- Takes the motor's drive in a small gearbox and passes it to a pinion on its own axis.
- Datum: the common axis, z = 0 at the pinion's lower end.
- Driving pinion: 11 teeth, module 0.4, 20 degrees, shift +0.4, thinned 0.025 mm, 13.8 mm away. Its teeth cover z = -0.8 to 1.8.
- Ratio wanted: near 5.3. Mesh backlash: 0.08 mm.
- Driven pinion: its end from z = 0 to 1.2 has 13 teeth of module 0.4, shift +0.5, turned down to 5.4 mm across. It must not slip at 0.13 N m.
- Speed: 2,280 rpm, in grease.
- Room: 12 mm radius; z from -0.1 to 1.7.
- Number: 20,000 a year.

A ratio of 5.3 on an 11-tooth pinion gives 58 teeth. Their shift of -0.4 cancels the pinion's +0.4 and keeps the centres at 13.8 mm. The tips then lie at 11.84 mm radius, 0.16 mm inside the room. Thinning the teeth by 0.055 mm makes up the rest of the backlash.

The load is small: 0.13 N m at 11.6 mm is 11 N, so a face 1.2 mm wide will do. A disc this thin could warp in case hardening. I use 42CrMo4 bar that comes quenched and tempered to 35 HRC and hob it as it is, with no heat treatment afterwards.

The centre is broached to the outline of the pinion's shortened teeth, 0.02 mm tight on their tips. The teeth carry the torque by form, and the press only holds the wheel in place. The upper face is countersunk to 5.6 mm, just outside the teeth, so that they find their way in.

The part in CadQuery (millimetres):

```python
"""First wheel."""

import math
import cadquery as cq


class Gear:
    def __init__(self, module, teeth, shift, thinning):
        self.module = module
        self.teeth = teeth
        self.shift = shift
        self.thinning = thinning  # a mesh's backlash is the sum of its thinnings; the wheel takes most of it, so that the pinion keeps its tips


WHEEL_1 = Gear(0.4, 58, -0.4, 0.055)
PINION_1 = Gear(0.4, 13, 0.5, 0.02)
PRESSURE_ANGLE, TOOTH_CHAMFER = 20, 0.2
WHEEL_1_B = 1.2
SPIGOT_1_D = 5.4
SPIGOT_PRESS, FLANK_PLAY, MOUTH_EASE = 0.02, 0.02, 0.1  # a wheel's socket is countersunk to just outside its teeth


def slope(degrees):
    return math.tan(math.radians(degrees))


def polar(radius, radians):
    return radius * math.cos(radians), radius * math.sin(radians)


def tip_r(gear):
    return gear.module * (gear.teeth / 2 + 1 + gear.shift)


def root_r(gear):
    return gear.module * (gear.teeth / 2 - 1.25 + gear.shift)


def base_r(gear):
    return gear.module * gear.teeth / 2 * math.cos(math.radians(PRESSURE_ANGLE))


def half_tooth(gear, r):
    """Half the angle that an involute tooth spans at radius r."""
    thickness = gear.module * (math.pi / 2 + 2 * gear.shift * slope(PRESSURE_ANGLE)) - gear.thinning
    roll = math.acos(min(base_r(gear) / r, 1))
    return thickness / (gear.module * gear.teeth) + slope(PRESSURE_ANGLE) - math.radians(PRESSURE_ANGLE) - math.tan(roll) + roll


def tooth_gaps(gear, height):
    """All gaps of a gear that has a tooth on +X and its base circle inside its root circle."""
    middle, root, end = math.pi / gear.teeth, root_r(gear), tip_r(gear) + gear.module / 10
    radii = [root + (end - root) * (k / 5) ** 1.5 for k in range(6)]
    right, left = [[polar(r, middle + side * (middle - half_tooth(gear, r))) for r in radii] for side in (-1, 1)]
    gap = (
        cq.Workplane("XY")
        .moveTo(*right[0])
        .spline(right[1:], includeCurrent=True)
        .lineTo(*polar(end + gear.module / 4, middle))
        .lineTo(*left[-1])
        .spline(left[-2::-1], includeCurrent=True)
        .threePointArc(polar(root, middle), right[0])
        .close()
        .extrude(height)
        .val()
    )
    return cq.Workplane("XY").polarArray(0, 0, 360, gear.teeth).eachpoint(lambda loc: gap.moved(loc))


def socket_outline(pinion, spigot_d):
    """The broached hole that takes a pinion's shortened teeth, tight on their tips."""
    inner, outer = root_r(pinion) + 2 * FLANK_PLAY, (spigot_d - SPIGOT_PRESS) / 2
    radii = inner, (inner + outer) / 2, outer
    flank = [(r, half_tooth(pinion, r) + FLANK_PLAY / r) for r in radii]
    tooth = [(r, -a) for r, a in flank] + [(outer, 0)] + flank[::-1]
    return [polar(r, a + 2 * math.pi * k / pinion.teeth) for k in range(pinion.teeth) for r, a in tooth]


def mouth_r(spigot_d):
    return spigot_d / 2 + MOUTH_EASE


# The 45 degree countersink runs through the whole width
tip, mouth = tip_r(WHEEL_1), mouth_r(SPIGOT_1_D)
WHEEL_1_PROFILE = [
    (mouth - WHEEL_1_B, 0),
    (tip - TOOTH_CHAMFER, 0),
    (tip, TOOTH_CHAMFER),
    (tip, WHEEL_1_B),
    (mouth, WHEEL_1_B),
]

socket = cq.Workplane("XY").polyline(socket_outline(PINION_1, SPIGOT_1_D)).close().extrude(WHEEL_1_B)

result = (
    cq.Workplane("XZ")
    .polyline(WHEEL_1_PROFILE)
    .close()
    .revolve(360, (0, 0), (0, 1))
    .cut(tooth_gaps(WHEEL_1, WHEEL_1_B))
    .cut(socket)
)
```
